- An open shaft through a survey boat's bottom in which the echo sounder hangs in water, while the hull stays dry.
- Datum: inside face of the bottom, which is flat, level, 4 mm thick ASA with a 107 mm round opening.
- Sounder: 90 mm across. Its carrier closes the top and holds the sounder's face 98.7 mm below the carrier's seat. That face should lie level with the outside of the bottom.
- Carrier: 99.8 mm plug, 21 mm deep, with an O-ring; 128 mm flange with six M4 screws on a 117 mm circle.
- Two stringers, 26 mm high here, leave 132 mm between them. The battery tray lies on them, and is lowered over the well through a 132 mm hole.
- Waterline about 55 mm above the datum.
- Load: 1.1 kg of sounder, and slap from below at 5 m/s.
- 30 a year.

Bonded to an ASA bottom, the well is best in a plastic that takes the same adhesive, so it is turned from thick ABS tube.

Height follows from the sounder: 98.7 mm less the 4 mm skin is 94.7, made 95. That also puts the top about 40 mm above the waterline, so the carrier can come off afloat in calm water. The 100 mm bore fits the plug and leaves 5 mm round the sounder.

The wall is 5 mm. At the foot a flange 128 mm wide and 6 mm thick gives a bonding face, 2 mm clear of each stringer, and a 106 mm spigot centres it in the opening. The top flange is also 128 mm, so that the battery tray drops over it with 2 mm to spare all round, and 12 mm deep to take threaded inserts. Their holes lie outside the 110 mm tube, so they open on the dry side and can't leak. A chamfer 1 mm wide and 2 mm deep leads the O-ring into the bore.

The well's air needs a way out, and the carrier as it stands gives it none. Carrier and O-ring shut in about 130 cm³ of it, which 59 mm of water squeezes by only 0.6%; the water rises 0.1 mm into the well, and the sounder's face, 0.3 mm up, hangs in air. So the carrier's designer is asked for a membrane vent M12 x 1.5 through the plug, 30 mm off the axis, which lets the air out and holds the water back. It sits 19 mm above the waterline, and the well's own wall stays whole. The carrier must have this vent before the well is made.

The part in OpenSCAD (millimetres):

```openscad
// Well. Open to the water below; its top lies above the waterline.

$fn = 192;

eps = 0.01;

LEAD_IN = 0.5;
HULL_WALL = 4;

WELL_BORE = 100;
WELL_D = 110;
WELL_FLANGE = 128;
WELL_H = 95;
WELL_SPIGOT = 106;
WELL_FOOT = 6;
WELL_TOP = 12;

WELL_PCD = 117;
WELL_SCREWS = 6;
INSERT_HOLE = 5;

// A body of revolution about z through [diameter, z] corners.
module turned(corners) {
    rotate_extrude()
        polygon([for (p = corners) [p[0] / 2, p[1]]]);
}

module at_well_screw_spots() {
    for (i = [0 : WELL_SCREWS - 1])
        rotate([0, 0, 30 + i * 360 / WELL_SCREWS])
            translate([WELL_PCD / 2, 0, 0])
                children();
}

module well() {
    c = 2 * LEAD_IN;
    neck = WELL_H - WELL_TOP;

    difference() {
        turned([
            [WELL_BORE, -HULL_WALL],
            [WELL_SPIGOT - c, -HULL_WALL],
            [WELL_SPIGOT, c / 2 - HULL_WALL],
            [WELL_SPIGOT, 0],
            [WELL_FLANGE, 0],
            [WELL_FLANGE, WELL_FOOT],
            [WELL_D, WELL_FOOT],
            [WELL_D, neck],
            [WELL_FLANGE, neck],
            [WELL_FLANGE, WELL_H],
            [WELL_BORE + 2 * c, WELL_H],
            [WELL_BORE, WELL_H - 2 * c]
        ]);

        at_well_screw_spots()
            translate([0, 0, neck - eps])
                cylinder(d = INSERT_HOLE, h = WELL_TOP + 2 * eps);
    }
}

well();
```
